A pod at the end of each quadcopter arm holds the motor and its controller. This is its left half; the right half meets it on the upright plane through the arm. Datum: the rotor shaft, at the height of the arm's axis.

- Arm tube: 40 mm outside, 39 mm inside, ending 60 mm from the shaft. A level 3 mm pin crosses it 67 mm from the shaft.
- Motor plate: 96.6 mm across, 2.5 mm thick, underside at +2.5 mm. It has a 1.7 mm wide notch on each side, from 46.3 mm radius outward.
- The motor's ring, 80 mm across, turns from +18 mm upward. A turning rain cap, 100 mm across, has its rim at +29.2 mm.
- A 62 mm controller and a 65.4 mm grille go in from below. Cables come through the arm.
- Loads: 30 N thrust, 1.1 N m motor torque.
- Rain; 800 a year.

A thin closed shape with a groove inside, 800 times a year, suits injection moulding. The upright split lets a plain two-part tool open across the arm: the groove, the mouth and the pin's hole all release that way. PC-ABS is tough and takes paint.

The barrel bulges to 101 mm, with a 1.5 mm wall. Its top is open and leaves 2.3 mm round the motor's ring; the 66 mm mouth passes controller and grille.

Two ribs form the groove for the motor plate. They taper from 0.9 to 0.6 mm and stop short of the neck. Roots of 1.6 mm would be thicker than the 1.5 mm wall and leave sink marks round the painted belly; 0.9 mm is 60% of the wall, the usual limit. The key leaves only a short mark, which can be filled before painting. A 1.5 mm key enters the plate's notch and takes its share of the torque: 1.1 N m at 47 mm is 23 N over both halves.

The neck is flush with the tube, then steps to a 38.8 mm spigot, 20 mm long, for a 0.1 mm bond. Thrust bends it with 30 x 0.06 = 1.8 N m, about 1 MPa. The cross pin sets the pod upright.

CAD program (build123d, mm):

```python
"""Left pod half."""

import functools
from build123d import *

GLUE = 0.1  # bond line
LEAD_IN = 0.4
ARM_D, ARM_WALL = 40, 0.5  # the wall tunes the arms to lie between the rotors' turning and their blade pass
SPIGOT_D = ARM_D - 2 * ARM_WALL - 2 * GLUE
POD_PIN_X = 67
POD_PIN_D = 3
POD_PROFILE, POD_EDGE = [(43, -32), (50.5, -2), (44, 30)], 6  # radius and z of its foot, belly and top
POD_MOUTH_D, POD_WALL, POD_CROWN = 66, 1.5, 0.6  # the pod is two bonded halves
NECK_END, NECK_FILLET, NECK_SPIGOT, NECK_BORE = 60, 7, 20, 35  # from the rotor shaft
BULKHEAD_Z = 2.5
BULKHEAD_T = 2.5
BULKHEAD_KEY = 1.5  # wide; a key in each pod half lies in a notch of the bulkhead
SHELF_R, SHELF_T, SHELF_ARC = 46.3, (0.6, 0.83), 280  # the ribs that hold the bulkhead: inner edge, thickness at the tip and midway to the barrel's outer radius, sweep; 0.9 thick where they meet the wall, against sink marks
MOTOR_Z = BULKHEAD_Z + BULKHEAD_T
UP = (Align.CENTER, Align.CENTER, Align.MIN)


def half_section(points):
    """The half section of a round piece about z, from (diameter, z) points."""
    with BuildSketch(Plane.XZ) as section:
        Polygon(*[(d / 2, z) for d, z in points], align=None)
    return section.sketch


@functools.cache
def pod_form(inset, neck):
    """The barrel, shrunk by an even amount, with a neck of that diameter blended into it."""
    (r0, z0), (r1, z1), (r2, z2) = POD_PROFILE
    with BuildPart() as form:
        with BuildSketch(Plane.YZ) as section:
            with BuildLine():
                flank = [(r0 - inset * 0.65, z0 + inset + POD_CROWN), (r1 - inset, z1), (r2 - inset * 1.1, z2)]
                ThreePointArc(*flank)
                Polyline(flank[2], (0, z2), (0, z0 + inset), (POD_MOUTH_D / 2, z0 + inset), flank[0])
            make_face()
            fillet(section.vertices().filter_by_position(Axis.Y, z0, z1).sort_by(Axis.X)[-1], POD_EDGE - inset)
        revolve(axis=Axis.Z)
        with Locations(Rot(0, -90, 0)):
            Cylinder(neck / 2, NECK_END, align=UP)
        fillet([e for e in form.edges() if e.geom_type == GeomType.BSPLINE and e.bounding_box().max.X < -NECK_BORE], NECK_FILLET + inset)
    return form.part


@functools.cache
def pod_outside():
    end = NECK_END + NECK_SPIGOT
    spigot = half_section([(0, NECK_END), (SPIGOT_D, NECK_END), (SPIGOT_D, end - 1), (SPIGOT_D - 2 * LEAD_IN, end - 0.1), (NECK_BORE, end), (0, end)])
    with BuildPart() as outside:
        add(pod_form(0, ARM_D))
        with Locations(Rot(0, -90, 0)):
            add(revolve(spigot, Axis.Z, mode=Mode.PRIVATE))
    return outside.part


@functools.cache
def pod_room():
    """The inside with its three openings."""
    (tip, root), wall = SHELF_T, POD_PROFILE[1][0]
    lean = (root - tip) / 2
    with BuildPart() as room:
        add(pod_form(POD_WALL, NECK_BORE))
        with BuildSketch(Plane.XZ.rotated((0, 0, -SHELF_ARC / 2))):
            for z, s in ((BULKHEAD_Z - GLUE, -1), (MOTOR_Z + GLUE, 1)):
                Polygon(*[(SHELF_R, z + s * lean), (wall, z - s * lean), (wall, z + s * (root + lean)), (SHELF_R, z + s * (lean + tip))][::s], align=None)
        revolve(axis=Axis.Z, revolution_arc=SHELF_ARC, mode=Mode.SUBTRACT)
        with BuildSketch(Plane.XY.offset(BULKHEAD_Z - 0.5)):  # the key ends within the ribs
            with PolarLocations(SHELF_R + 0.5, 2, start_angle=90):
                Polygon((0, -BULKHEAD_KEY / 2), (4, -BULKHEAD_KEY / 2 - GLUE), (4, BULKHEAD_KEY / 2 + GLUE), (0, BULKHEAD_KEY / 2), align=None)
        extrude(amount=BULKHEAD_T + 1, mode=Mode.SUBTRACT)
        with Locations((-NECK_END, 0, 0)):
            Cylinder(NECK_BORE / 2, NECK_SPIGOT, rotation=(0, -90, 0), align=UP)
        with Locations((0, 0, POD_PROFILE[0][1])):
            Cylinder(POD_MOUTH_D / 2, POD_WALL + 1, align=UP)
    return room.part


keep = Keep.TOP

with BuildPart() as half:
    add(pod_outside())
    add(pod_room(), mode=Mode.SUBTRACT)
    with Locations((-POD_PIN_X, 0, 0)):
        Cylinder(POD_PIN_D / 2 + 0.05, ARM_D, rotation=(90, 0, 0), mode=Mode.SUBTRACT)
    split(bisect_by=Plane.ZX, keep=keep)

result = half.part
```
